The hollow steel arm that carries a machine's control console has a large round opening right through it. We need the lining of that opening.

Requirements:
- Both sides of the arm are 3 mm steel plate, with their outer faces 70 mm apart. Each has a hole of 89 mm, and the two holes are in line.
- The sides are about 185 mm high at this place, so the holes take nearly half of their height. The lining should stiffen the rims and tie the sides together.
- A braid of console cables runs through the arm below the opening. It must be neither visible nor within reach, and oil splashes must stay out of the arm.
- Nothing may stand out beyond the arm's outer faces, where operators take hold of it.
- The lining stays in the arm for good and gets the arm's paint.
- Quantity: 50 a year.

A round lining between two equal holes is a piece of tube, so I saw it from stock. Two cuts make the part, with no rolling and no lengthwise seam, which suits 50 a year.

The outside is 89 mm, so that the tube reaches through both plates and can be welded round each rim. Holes of 89 mm would leave it no play: stock tube of this size is 88.9 mm and may be 1% over, which makes 89.8 mm. I am therefore asking the designer of the arm's sides to cut both holes to 90 mm. The largest tube then has 0.2 mm of play. The smallest, at 88 mm, is centred in the holes, and the weld bridges the gap of 1 mm round it. The tube is 70 mm long and ends flush with the arm's outer faces. The weld beads would stand out there, so they are ground flush before painting. A tube cut to fit between the plates would leave their cut edges bare in the opening, and would have to be held in line for welding.

The wall is 2.5 mm, which leaves an opening of 84 mm. That is close to the 3 mm of the sides, so tube and plate take the welding heat alike. S235 welds readily to the steel arm, and the sleeve is powder-coated together with it.

Welded at both ends, the tube shuts the cable space off from the opening and ties the two sides together where the holes weaken them.

The model, in CadQuery:

```python
"""Large sleeve."""

import cadquery as cq

ARM_W = 70
ARM_HOLES = {"Large": (86, 271, 89), "Middle": (209, 281, 65), "Small": (309, 290, 44)}  # place, height, outside of the tube
SLEEVE_WALL = 2.5

name = "Large"

d = ARM_HOLES[name][2]

result = (
    cq.Workplane("XY")
    .workplane(offset=-ARM_W / 2)
    .circle(d / 2)
    .circle(d / 2 - SLEEVE_WALL)
    .extrude(ARM_W)
)
```
